This shaft joins a stepper motor's rotor to its lead screw. Datum is the rotor's middle; plus is toward the screw's tip.

- Ball bearings, bore 10 mm, 6 mm wide: from 9.2 to 15.2 mm and from -14 to -8 mm. Both take thrust on their inner rings.
- Two toothed iron halves, bore 13 mm, 6.5 mm long: from ±0.65 to ±7.15 mm.
- Between them a brittle ring magnet, 15.2 mm bore and 1.2 mm thick, magnetised along the axis. It is glued and must not be pressed.
- Lead screw: rolled rod, its crests ground to 7.9 mm h6, 5.5 mm at the root, with its foot at -6 mm.

Loads on the screw are 300 N along it either way, 75 N across at 39 mm, and 0.59 N m. Speed is 480 rpm. The rotor has an air gap of 0.08 mm, so everything must run true. The shaft must stay between -15.3 and 16.2 mm. We need 30,000 a year.

A magnetic shaft would short the ring magnet from one iron half to the other, so it is austenitic: stainless 303, which also turns well. It is turned from both ends, then journals and rotor seats are ground between the shaft's two centres, which gives them one axis.

The screw enters a bore of 7.89 mm, nominally 0.01 mm tight over 13.5 mm, and stands on its floor. The grip ends 1.2 mm before the front bearing, so it doesn't swell the journal. From there the bore is 8 mm and takes retaining compound. A 4 mm hole behind lets the air out.

That leaves 0.9 mm of wall at the front undercut. The side load makes about 1,840 N mm there; over 51.5 mm³ that is 36 MPa.

The seats are 13.03 mm, 0.03 mm tight. Each half is pressed from its own end against a 15 mm collar, 1.3 mm long. The magnet lies round it with 0.05 mm of glue on each side, unloaded. Each bearing stops on a seat's shoulder.

The part in build123d (millimetres):

```python
"""Rotor shaft. z = 0 is the motor's mounting face, so the rotor's middle is at z = -19; +z points toward the screw's tip."""

import math
from build123d import *

BELL_L = 10
SHEET_T = 0.5
STATOR_SHEETS = 36
STACK_L = STATOR_SHEETS * SHEET_T
ROTOR_BORE = 13  # honed
MAGNET_T = 1.2
BOND_T = 0.05  # glue on each side of the magnet, which the press never loads
COLLAR_L = MAGNET_T + 2 * BOND_T
BEARING_BORE = 10
BEARING_W = 6
FRONT_POCKET = 6.2  # from each bell's rim to its bearing's outer face
REAR_POCKET = 5
STATOR_FRONT = -BELL_L
STATOR_REAR = STATOR_FRONT - STACK_L
STATOR_MID = STATOR_FRONT - STACK_L / 2
FRONT_BEARING = STATOR_FRONT + FRONT_POCKET - BEARING_W
REAR_BEARING = STATOR_REAR - REAR_POCKET
LEAD_IN = 0.3
SCREW_FOOT = -25  # it stands on the floor of the shaft's bore
THREAD_D = 7.9
SHAFT_NOSE = FRONT_BEARING + BEARING_W + 0.5
SHAFT_END = REAR_BEARING - 0.5
JOURNAL_D = BEARING_BORE + 0.004  # the middle of k5
SEAT_D = ROTOR_BORE + 0.03  # ground with the journals
SEAT_RAMP = 0.6
COLLAR_D = 15
COLLAR_EDGE = 0.2
UNDERCUT_W = 1  # frees the grinding wheel at each shoulder
UNDERCUT_DEPTH = 0.1
GRIP_D = THREAD_D - 0.01  # a light press on the screw's crests, clear of the journals; the rotor's halves then close it tight
GRIP_FROM = SCREW_FOOT + 0.5
GRIP_TO = FRONT_BEARING - 1.2
PREDRILL_D = 7.7
MOUTH_D = 8  # leads the screw in, and is filled with retaining compound
VENT_D = 4
CENTRE_L = 0.5  # both ends keep their cones of 60 degrees, between which the shaft is ground


def lean(height, draft):
    return height * math.tan(math.radians(draft))


def shaft_side(end, shoulder, way):
    """The shaft's outline from one end to the collar: journal, undercut, shoulder, seat, undercut. way points to that end."""
    journal, seat, collar = JOURNAL_D / 2, SEAT_D / 2, COLLAR_D / 2
    stop = STATOR_MID + way * COLLAR_L / 2
    return [(journal - LEAD_IN, end), (journal, end - way * LEAD_IN),
            (journal, shoulder + way * UNDERCUT_W), (journal - UNDERCUT_DEPTH, shoulder + way * UNDERCUT_W), (journal - UNDERCUT_DEPTH, shoulder),
            (seat - LEAD_IN, shoulder), (seat, shoulder - way * SEAT_RAMP),
            (seat, stop + way * UNDERCUT_W), (seat - UNDERCUT_DEPTH, stop + way * UNDERCUT_W), (seat - UNDERCUT_DEPTH, stop),
            (collar - COLLAR_EDGE, stop), (collar, stop - way * COLLAR_EDGE)]


mouth, grip, predrill, vent, cone = MOUTH_D / 2, GRIP_D / 2, PREDRILL_D / 2, VENT_D / 2, lean(CENTRE_L, 30)
with BuildPart() as p:
    with BuildSketch(Plane.XZ):
        Polygon((0, SHAFT_END), *shaft_side(SHAFT_END, REAR_BEARING + BEARING_W, -1), *shaft_side(SHAFT_NOSE, FRONT_BEARING, 1)[::-1], (0, SHAFT_NOSE), align=None)
        Polygon((0, SHAFT_END), (vent + cone, SHAFT_END), (vent, SHAFT_END + CENTRE_L), (vent, SCREW_FOOT), (predrill, SCREW_FOOT), (predrill, GRIP_FROM),
                (grip, GRIP_FROM), (grip, GRIP_TO), (mouth, GRIP_TO + LEAD_IN), (mouth, SHAFT_NOSE - CENTRE_L), (mouth + cone, SHAFT_NOSE), (0, SHAFT_NOSE),
                align=None, mode=Mode.SUBTRACT)
    revolve()

result = p.part
```
